Five power devices in a mains supply lose 30 W together and need one heat sink. Datum: x0 is the plane of the devices' backs (devices on the plus side), y0 the first device's screw, z0 the board's top; mm. The M3 device screws are at z18, y0, 30.5, 42.5, 54.5 and 66.5; bodies reach z21.4 and stand up to 4.6 off the plane. Three M3 screws come up through the board at x-6, y-7.5, 19.5 and 69. Air at up to 55 °C is drawn along y by a fan, 4.4 l/s through the whole case. The sink may reach 105 °C. Keep within x-16.7 to x7, y-16 to y73 and z26.6; it is live, and the case is close. Board tracks run under it, so touch the board only near the screws. 200,000 a year.

Air runs along one axis, so an extrusion suits: 6063-T6, sawn to 84, milled under the foot and tapped M3. One section serves the whole length, but for two gaps in the land under the foot, with all fins along the flow.

A 4 thick web carries the devices. Nine fins, 1 thick at 2.7 pitch, reach back to x-16.2. None stands at z18, so drill and tap pass through the web between them. The two top fins also reach 5.5 forward over the devices, using room that is otherwise empty.

The surface is about 0.024 m². To stay at a 45 °C rise it must shed 30 / (0.024 × 45) = 28 W/m²K, which I expect in this airflow but will measure. That puts it at 100 °C, 5 under the limit.

A foot 9 wide takes the board screws. Only a land 6 wide under them touches the board; the rest is relieved by 1.4 to clear the tracks. Left as extruded, the land would run the whole 84, and the live sink would also lie on the tracks between the screws, which are up to 49.5 apart. So the land is milled away from y-3.5 to y15.5 and from y23.5 to y65, which leaves about 8 at each screw. The cut is 1.5 deep, 0.1 more than the relief, to take the land's root radii too. The top is at z26.5.

The part in FreeCAD (millimetres):

```python
"""Heat sink. x0 and z0 are the brief's, but y0 is the sink's end, at the brief's y-11.5.
SINK_X, SINK_YS, SINK_SCREWS and the devices' Y are places in the supply's case."""

import FreeCAD as App
import Part
from FreeCAD import Vector

SINK_X, SINK_W, SINK_WEB, SINK_YS = 19.5, 16.2, 4, (45, 129)  # SINK_X: the face that takes the devices
SINK_FOOT, SINK_LAND, SINK_RELIEF = (9, 5.1), 6, 1.4  # only the land under its screws touches the board
LAND_LENGTH, LAND_CUT = 8, SINK_RELIEF + 0.1  # left at each screw; milled away between them, root radii and all
LAND_X = SINK_X - SINK_FOOT[0] + SINK_LAND / 2
FIN_T = 1
FIN_PITCH = 2.7
FIN_REACH = 5.5
DEVICE_Z = 18
FIN_ZS = [DEVICE_Z + 2.6 + k * FIN_PITCH for k in range(3)] + [DEVICE_Z - 2.6 - k * FIN_PITCH for k in range(6)]
BRIDGE_Y, BOOST_FET_Y, DIODE_Y, HIGH_FET_Y, LOW_FET_Y = 56.5, 87, 99, 111, 123
SINK_SCREWS = [(LAND_X, y) for y in (49, 76, 125.5)]
DEVICES = [BRIDGE_Y, BOOST_FET_Y, DIODE_Y, HIGH_FET_Y, LOW_FET_Y]


def span(x0, x1, z0, z1):
    """A rectangle by its edges, drawn out over the length of the sink."""
    return Part.makeBox(x1 - x0, SINK_YS[1] - SINK_YS[0], z1 - z0, Vector(x0, 0, z0))


def sink_profile():
    """Looking along the air: the devices' face at x = 0, the board at z = 0. The two top fins also reach over the devices."""
    land_x = LAND_X - SINK_X
    web = span(-SINK_WEB, 0, SINK_RELIEF, max(FIN_ZS))
    parts = [
        span(-SINK_FOOT[0], 0, SINK_RELIEF, SINK_FOOT[1]),
        span(land_x - SINK_LAND / 2, land_x + SINK_LAND / 2, 0, SINK_RELIEF),
    ]
    for z in FIN_ZS:
        reach = FIN_REACH if z > FIN_ZS[0] else 0
        parts.append(span(-SINK_W, reach, z - FIN_T / 2, z + FIN_T / 2))
    profile = web.multiFuse(parts).removeSplitter()
    along_y = [e for e in profile.Edges if abs(e.tangentAt(e.FirstParameter).y) > 0.99]
    return profile.makeFillet(0.4, along_y)


# M3 threads
device_holes = [
    Part.makeCylinder(1.5, SINK_WEB + 1, Vector(0, y - SINK_YS[0], DEVICE_Z), Vector(-1, 0, 0))
    for y in DEVICES
]
screw_holes = [
    Part.makeCylinder(1.5, SINK_FOOT[1] + 1, Vector(x - SINK_X, y - SINK_YS[0], 0))
    for x, y in SINK_SCREWS
]

# The land is milled away between the board's screws, to clear the tracks
sink = sink_profile()
for (_, start), (_, end) in zip(SINK_SCREWS, SINK_SCREWS[1:]):
    corner = Vector(LAND_X - SINK_X - SINK_LAND / 2 - 1, start + LAND_LENGTH / 2 - SINK_YS[0], -LAND_CUT)
    sink = sink.cut(Part.makeBox(SINK_LAND + 2, end - start - LAND_LENGTH, 2 * LAND_CUT, corner))

for hole in device_holes + screw_holes:
    sink = sink.cut(hole)

result = sink.removeSplitter()
Part.show(result)
```
